Two parallel beams, 270 mm apart, form the frame of a robot's bag gripper, and a year's production takes 300. From mid-length, each is held from above by M8 screws at ±100 mm and carries below a plate with M8 screws at ±320 and, under that plate, shaft bearings with M8 bolts at ±102.5 and ±197.5; on one of the two, a small valve hangs on the outer side at mid-length by two M8 screws, 40 mm apart in height. Each jaw's closing cylinder loads a beam with about 73 N m of bending, the halls are dusty, and weight counts against the robot's payload.

Bolts enter from above, below and the side, so I choose a stock aluminium slot profile over a drilled tube. Slot nuts take every M8 screw wherever it falls, and the shop only has to saw.

The section is 40 x 80 in 6063-T6, set upright so that its depth resists the bending; 73 N m is little for it. It has six slots, one on each narrow face and two on each wide one. The two on the outer side are 40 mm apart, just what the valve's screws need.

I cut it to 700 mm. That leaves 30 mm beyond the outermost screws at 320, enough for a whole slot nut. The profile's two 6.8 mm cores stay as they are and can hold press-in end caps, which keep dust out of the hollow ends.

The part in CadQuery (millimetres):

```python
"""Beam."""

import cadquery as cq

BEAM_W = 40
BEAM_H = 80
BEAM_L = 700
BEAM_CORE_D = 6.8
SLOT = [(4.1, 0), (4.1, 4.3), (10, 4.3), (10, 7), (4.8, 12.2)]
CAVITY = [(16, -5), (16, 5), (12, 5), (5, 12), (-5, 12), (-12, 5), (-16, 5), (-16, -5), (-12, -5), (-5, -12), (5, -12), (12, -5)]

cores = [(0, BEAM_H / 4), (0, -BEAM_H / 4)]

beam = (
    cq.Workplane("XY")
    .box(BEAM_W, BEAM_H, BEAM_L)
    .edges("|Z")
    .fillet(3)
)

slot = (
    cq.Workplane("XY")
    .polyline(SLOT + [(-x, y) for x, y in SLOT[::-1]])
    .close()
    .extrude(BEAM_L / 2, both=True)
    .translate((0, -BEAM_W / 2, 0))
)
for (x, y), end in zip(cores, (180, 0)):
    for turn in (end, 90, -90):
        beam = beam.cut(slot.rotate((0, 0, 0), (0, 0, 1), turn).translate((x, y, 0)))

bores = cq.Workplane("XY").pushPoints(cores).circle(BEAM_CORE_D / 2).extrude(BEAM_L / 2, both=True)
cavity = cq.Workplane("XY").polyline(CAVITY).close().extrude(BEAM_L / 2, both=True)

result = beam.cut(bores).cut(cavity)
```
